- A syringe stands nozzle down inside a toy arm's tower and pushes the boom up. This part carries it and lets it tilt as the boom moves.
- Datum: the tilt axis, level, midway between the tower's two sides.
- The sides are 3 mm thick, with inner faces 20 mm from the middle. Each has a round 5.3 mm hole on the axis. Links pass 0.3 mm outside them, so nothing may stand out.
- Barrel: 14.2 mm across. Nozzle: 9 mm long, 4.5 mm in diameter at the barrel and 4.0 mm at the tip; a tube pushes on from below and needs 5.5 mm of it.
- Push: 20 N straight down the barrel. Tilt: 7.5° forward to 4° back.
- Put in place before the tower's second side goes on. 20,000 a year.

Separate pivot pins would be two more loose pieces, and the tilt is only about 12° in all. So the shelf is one piece of routed 3 mm plywood with a flat tab at each end that rocks in the round hole. A tab 4 mm wide and 3 mm thick measures 5 mm across its corners, which leaves 0.3 mm in the 5.3 mm hole.

The tabs end flush with the outside of the tower, 46 mm over both. The body is 39.4 mm wide, 0.3 mm clear of each side, and 32 mm long.

A 4.9 mm hole takes the nozzle, and the barrel's end sits on the wood. The 3 mm sheet leaves 6 mm of nozzle below, enough for the tube. With 20 N in the middle of a 43 mm span the moment is 215 N·mm; across the hole that gives about 5 N/mm². Reliefs beside the tabs keep the inside corners clear, and the tabs' tips have a 0.5 mm lead-in.

CAD program (CadQuery, mm):

```python
"""Syringe shelf; the origin is in the middle of its underside, 1.5 mm below the tilt axis, which runs along y."""

import math

import cadquery as cq

PLY = 3  # routed, as the shop has no die for plywood
LEAD_IN = 0.5
TRUNNION_W = 4
SIDE_PLAY = 0.3  # between cut faces
CORNER_R = 1
RELIEF_R, RELIEF_OFFSET = 0.8, 0.7  # the router's relief in each inside corner
NOZZLE_HOLE = 4.9
CHEEK_Y = 20  # from the middle to the inner face of each of the tower's sides
SHELF_L = 32

shelf_w = 2 * (CHEEK_Y - SIDE_PLAY)
relief_shift = RELIEF_OFFSET / math.sqrt(2)  # along x and along y

# each trunnion's outside corners have a lead-in, so that it enters
trunnions = (
    cq.Workplane("XY")
    .box(TRUNNION_W, 2 * (CHEEK_Y + PLY), PLY, centered=(True, True, False))
    .edges("|Z")
    .chamfer(LEAD_IN)
)

shelf = (
    cq.Workplane("XY")
    .box(SHELF_L, shelf_w, PLY, centered=(True, True, False))
    .edges("|Z")
    .fillet(CORNER_R)
    .union(trunnions)
    .faces(">Z")
    .workplane(origin=(0, 0, PLY))
    .hole(NOZZLE_HOLE)
)

# and each inside corner has a relief, so that it seats
result = (
    shelf.faces(">Z")
    .workplane(origin=(0, 0, PLY))
    .rarray(TRUNNION_W + 2 * relief_shift, shelf_w + 2 * relief_shift, 2, 2)
    .hole(2 * RELIEF_R)
)
```
